In a lifting table, one gear turns this cross shaft, and a crank on each end raises the load. Distances are from the shaft's middle.

- Two 6205 bearings (25 x 52 x 15) lie from 67 to 82 on each side, in blocks that are open outward.
- The gear's hub runs from 0 to 54 on the left. It is 56 across and bored to suit.
- The cranks lie from 85 to 110 on each side, bored 25. They and the gear must keep one angular position.
- A loose spacer ring, 32 across and 3 long, fills the gap between each bearing's inner ring and its crank.
- The gear brings 224 N m, and up to 155 of it goes to one crank.
- At worst a crank also loads its end with 2.8 kN level, 67 mm outside the bearing's middle, or in another case with 3.8 kN vertically, 49 mm outside it.
- The shaft swings through 118 degrees, back and forth.

I turn the shaft from C45 and black it. The bearings and cranks fix 25 mm at the ends. Between them I go up to 32, which gives each bearing a 3.5 mm shoulder and the gear a larger seat.

The gear sits on a 10 x 8 key between two circlips. Each crank has an 8 x 7 key. All three keyways lie on the same side, so the cranks and gear are in step without setting.

The highest nominal stress is where a crank's keyway begins, at 85. The level load, 57 mm outside it, bends it with 160 N m, which gives about 128 MPa in the notched 25 mm section. The torque adds up to 56 MPa of shear. C45 bears that well.

Over many lifts the bearing shoulders at 67 would be the weakest place if their inner corners were sharp. The level load bends the shaft there with about 180 N m, or 117 MPa in the plain 25 mm section, and the swing turns up to 100 MPa of that from pull to push at every stroke. A sharp corner can treble it and start a crack. So each of these corners has a 0.8 mm radius, which the 6205's 1 mm corner clears. It holds the rise to about 2.1 times, or 210 MPa, and the torque brings that to about 220. Turned C45 of this size bears about 230, stroke after stroke.

The crank keyways run out through the ends. The shaft stops 0.5 mm inside the cranks' outer faces, so a washer on the M6 thread in each end clamps the crank and not the shaft.

CAD program (build123d, mm):

```python
"""Front shaft."""

from build123d import *

LOW = (Align.CENTER, Align.CENTER, Align.MIN)
SIDES = (-1, 1)
SHAFT_D = 32
JOURNAL_D = 25
BLOCK_X = 57
BLOCK_T = 25
BEARING_W = 15
BEARING_X = BLOCK_X + BLOCK_T - BEARING_W
SHOULDER_R = 0.8  # inside corners of the bearing shoulders; clears the 6205's 1 mm corner
CRANK_X = 85
CRANK_T = 25
SHAFT_END = CRANK_X + CRANK_T - 0.5
LIFT_GEAR_X = -54
LIFT_HUB = (56, 54)
GEAR_KEY, CRANK_KEY = (10, 8, 50, 5), (8, 7, CRANK_T, 4)  # DIN 6885: width, height, length, depth in the shaft
GEAR_CLIP = (30.3, 1.5)  # DIN 471 32: groove, thickness


def turned(profile):
    """A round piece about z from its half section (r, z)."""
    with BuildPart() as body:
        with BuildSketch(Plane.XZ):
            with BuildLine():
                Polyline(*profile, close=True)
            make_face()
        revolve(axis=Axis.Z)
    return body.part


def ring(bore, outer, height, lead=0):
    with BuildPart() as body:
        Cylinder(outer / 2, height, align=LOW)
        if lead:
            chamfer(body.edges().filter_by(GeomType.CIRCLE), lead)
        Hole(bore / 2)
    return body.part


def key_seat(d, key, z):
    """Where a key lies in a shaft along z: on its +x side."""
    return Plane((d / 2 - key[3], 0, z), x_dir=(0, 0, 1), z_dir=(1, 0, 0)).location


def make_key(key):
    with BuildPart() as bar:
        with BuildSketch():
            SlotOverall(key[2], key[0])
        extrude(amount=key[1])
    return bar.part


CRANK_KEYWAY = (*CRANK_KEY[:2], CRANK_T + CRANK_KEY[0], CRANK_KEY[3])  # runs out through the shaft's end
CRANK_KEY_X, GEAR_KEY_X = CRANK_X + CRANK_KEYWAY[2] / 2, LIFT_GEAR_X + LIFT_HUB[1] / 2
GEAR_CLIP_X = (LIFT_GEAR_X - GEAR_CLIP[1], LIFT_GEAR_X + LIFT_HUB[1])
SHAFT_HALF = [(SHAFT_D / 2 - 0.01, BEARING_X - 0.5), (SHAFT_D / 2 - 0.5, BEARING_X), (JOURNAL_D / 2 + 0.005, BEARING_X), (JOURNAL_D / 2 + 0.005, BEARING_X + BEARING_W),
              (JOURNAL_D / 2 - 0.01, BEARING_X + BEARING_W + 1), (JOURNAL_D / 2 - 0.01, SHAFT_END - 0.7), (JOURNAL_D / 2 - 0.7, SHAFT_END), (0, SHAFT_END)]


def make_rear_shaft():
    with BuildPart() as shaft:
        add(turned(SHAFT_HALF + [(r, -z) for r, z in SHAFT_HALF[::-1]]))
        fillet([shaft.edges().filter_by_position(Axis.Z, z - 0.001, z + 0.001).sort_by(SortBy.RADIUS)[0] for z in (-BEARING_X, BEARING_X)], SHOULDER_R)
        with Locations([key_seat(JOURNAL_D, CRANK_KEY, side * CRANK_KEY_X) for side in SIDES]):
            add(make_key(CRANK_KEYWAY), mode=Mode.SUBTRACT)
        with Locations([(0, 0, side * SHAFT_END) for side in SIDES]):
            Hole(3, 16)
    return shaft.part


with BuildPart() as shaft:
    add(make_rear_shaft())
    with Locations(key_seat(SHAFT_D, GEAR_KEY, GEAR_KEY_X)):
        add(make_key(GEAR_KEY), mode=Mode.SUBTRACT)
    with Locations([(0, 0, x - 0.05) for x in GEAR_CLIP_X]):
        add(ring(GEAR_CLIP[0], SHAFT_D + 2, GEAR_CLIP[1] + 0.1), mode=Mode.SUBTRACT)

result = shaft.part
```
